In the gearbox of a toy robot, one compound gear takes the drive from a small pinion and passes it, slower, to the last wheel. It runs free on a fixed 2 mm steel pin between two plastic bosses, 4.2 mm across and 5.7 mm apart; measure from the inner one. All teeth are module 0.5 at 20 degrees. The driving pinion has 10 teeth, shifted +0.35, on a centre 10.5 mm away, and spans -0.3 to 2.05 mm. The driven wheel has 36 teeth, shifted -0.35, on a centre 11.75 mm away, and spans 2.85 to 5.35 mm. An overload clutch limits the driven wheel to 60 mN m, either way round. The gear turns at about 220 rpm in grease, and must be quiet and cheap at 400,000 a year.

The centres settle the teeth: 2 x 10.5 / 0.5 - 10 = 32 on the wheel, and 2 x 11.75 / 0.5 - 36 = 11 on the pinion. The wheel is shifted -0.35 and the pinion +0.35 to match their partners. The shift also thickens the roots of the 11 small teeth.

The pinion is the loaded end. 60 mN m on a 9 mm pitch radius is 6.7 N; over 2.5 mm of face, with a form factor of 0.3, that is 18 MPa. Acetal carries it and runs well on steel, so both gears are moulded in one piece with no joint to slip.

The wheel is 1.6 mm wide and the pinion runs on to 5.4 mm overall, which leaves 0.3 mm of end play. The bore is 2.12 mm. The gate sits in a well in the wheel's back, outside the boss, with its stub 0.15 mm below the face.

The model, in CadQuery:

```python
"""Third gear.

z = 0 is the wheel's back, 0.15 mm from the inner boss when the end play is shared evenly; the pinion points to +z, away from that boss.
The last three figures of each gear in GEARS are places along its pin, from the middle of the robot.
"""

import math
import cadquery as cq

LEAD_IN = 0.3  # chamfer at the mouth of a bore
GATE_D, GATE_RING, GATE_SUNK, GATE_STUB = 1.1, 0.5, 0.5, 0.35  # a gate on a running face lies in a well, so that its stub stays under the face
MODULE, PRESSURE, SHIFT, BACKLASH = 0.5, 20, 0.35, 0.1
TIP_SHIFT = 0.1  # wheels' teeth are so much longer and pinions' shorter, to keep the mesh through the bearings' play
GEARS = {"First": (28, 10, 16.2, 17.8, 20.1), "Second": (32, 10, 18.25, 19.85, 22.2), "Third": (32, 11, 20.3, 21.9, 25.7)}
PIN_BORE = 2.12
GEAR_GATE_R = 3.5


def polar(radius, degrees):
    return radius * math.cos(math.radians(degrees)), radius * math.sin(math.radians(degrees))


def gate_well(x, y, d=GATE_D):
    """The well round a gate's stub, in the face at z = 0."""
    floor_r = d / 2 + GATE_RING
    mouth_r = floor_r + GATE_SUNK * math.tan(math.radians(3))
    stub = cq.Workplane("XY", origin=(x, y, GATE_SUNK - GATE_STUB)).circle(d / 2).extrude(GATE_STUB)
    return cq.Workplane("XY", origin=(x, y, 0)).circle(mouth_r).extrude(GATE_SUNK, taper=3).cut(stub)


def gear_outline(teeth, shift):
    """Involute teeth, the first on +x. Pinions are shifted out and wheels in, so the centres stay."""
    pitch_r, pressure = MODULE * teeth / 2, math.radians(PRESSURE)
    base_r, root_r = pitch_r * math.cos(pressure), pitch_r - MODULE * (1.25 - shift)
    tip_r = pitch_r + MODULE * (1 + shift - math.copysign(TIP_SHIFT, shift))
    involute = lambda a: math.tan(a) - a
    thick = MODULE * (math.pi / 2 + 2 * shift * math.tan(pressure)) - BACKLASH / 2
    half = lambda r: math.degrees(thick / (2 * pitch_r) + involute(pressure) - involute(math.acos(min(base_r / r, 1))))
    radii = [base_r, base_r + 0.42 * (tip_r - base_r), tip_r]
    outline = cq.Workplane("XY").moveTo(*polar(root_r, -half(base_r)))
    for k in range(teeth):
        at = 360 * k / teeth
        rise, fall = [polar(r, at - half(r)) for r in radii], [polar(r, at + half(r)) for r in radii[::-1]]
        outline = (
            outline.lineTo(*rise[0])
            .threePointArc(*rise[1:])
            .lineTo(*fall[0])
            .threePointArc(*fall[1:])
            .lineTo(*polar(root_r, at + half(base_r)))
            .lineTo(*polar(root_r, at + 360 / teeth - half(base_r)))
        )
    return outline.close()


name = "Third"

wheel, pinion, low, high, end = GEARS[name]
result = (
    gear_outline(wheel, -SHIFT)
    .extrude(high - low)
    .union(gear_outline(pinion, SHIFT).extrude(end - low))
    .faces("<Z")
    .workplane(origin=(0, 0, 0))
    .cskHole(PIN_BORE, PIN_BORE + 2 * LEAD_IN, 90)
    .cut(gate_well(GEAR_GATE_R, 0))
)
```
